Along each side of a solar cleaning robot runs a thin drive shaft, Ø16 and almost 2 m long. This part steadies it between its ends.

Requirements, with the shaft's axis as datum:

- A snap-in polymer bush carries the shaft and needs an 18 mm seat in 3 mm sheet.
- The support is the flat face of a cross member, square to the shaft. It has two M5 bolt holes 23 mm inboard of the axis, 103.5 and 127.5 mm above it.
- A cable grommet, Ø30, sits on the same face, 12 mm outboard of the axis and 121.5 mm above it. Don't touch it.
- A brush sweeps up to 45 mm inboard of the axis at shaft height.
- Load: about 3 N of shaft weight, plus jolts; up to 50 rpm.
- Dusty, outdoors. 400 a year.

The load is tiny, so what matters is holding the bush square and keeping out of the way. A flat strip of 3 mm 5052, 30 mm wide, is laser-cut and bolts straight to the cross member.

A straight strip above the shaft would run into the grommet. I give it a dogleg: it rises from the shaft, then shifts 23 mm inboard over the next 30 mm of height. Its upper part clears the grommet by 5 mm, and its lower part stays 30 mm from the brush.

The bush needs a true seat to snap into, so the hole is cut 0.4 mm small and reamed to Ø18. That leaves 6 mm of metal on each side. The strip is tumbled and powder coated, with the seat masked.

The model, in CadQuery:

```python
"""Shaft hanger.

The shaft's axis lies at x = 0, z = 58.5. Inboard is -x, and the face at y = 0 bolts to the cross member.
"""

import cadquery as cq

STOUT = 3
CLEAR = {3: 3.4, 4: 4.5, 5: 5.5, 6: 6.6, 8: 9, 10: 10.5, 12: 12.5, 16: 16.5, 22: 22.5}
WHEEL_D = 125
GLASS_Z = -4  # the glass that the robot's wheels run on; the shaft is in line with their axles
AXLE_X = 138
AXLE_Z = GLASS_Z + WHEEL_D / 2
HANGER_W = 30
HANGER_ROWS = (162, 186)
HANGER_X, HANGER_KNEE = 115, (120, 150)  # its top stands inboard of the cable lane
BUSH_D = 18

low, high, half, top = AXLE_Z - HANGER_W / 2, HANGER_ROWS[1] + 10, HANGER_W / 2, HANGER_X - AXLE_X
edge = [(0, low), (0, HANGER_KNEE[0]), (top, HANGER_KNEE[1]), (top, high)]

piece = (
    cq.Workplane("XZ")
    .polyline([(x + half, z) for x, z in edge] + [(x - half, z) for x, z in reversed(edge)])
    .close()
    .extrude(-STOUT)
)
# the knees, the foot and the top
piece = piece.edges("|Y").edges(">>Z[1] or >>Z[2]").fillet(10)
piece = piece.edges("|Y").edges("<Z").fillet(12)
piece = piece.edges("|Y").edges(">Z").fillet(3)

piece = piece.pushPoints([(top, z) for z in HANGER_ROWS]).hole(CLEAR[5])
piece = piece.pushPoints([(0, AXLE_Z)]).hole(BUSH_D)

result = piece
```
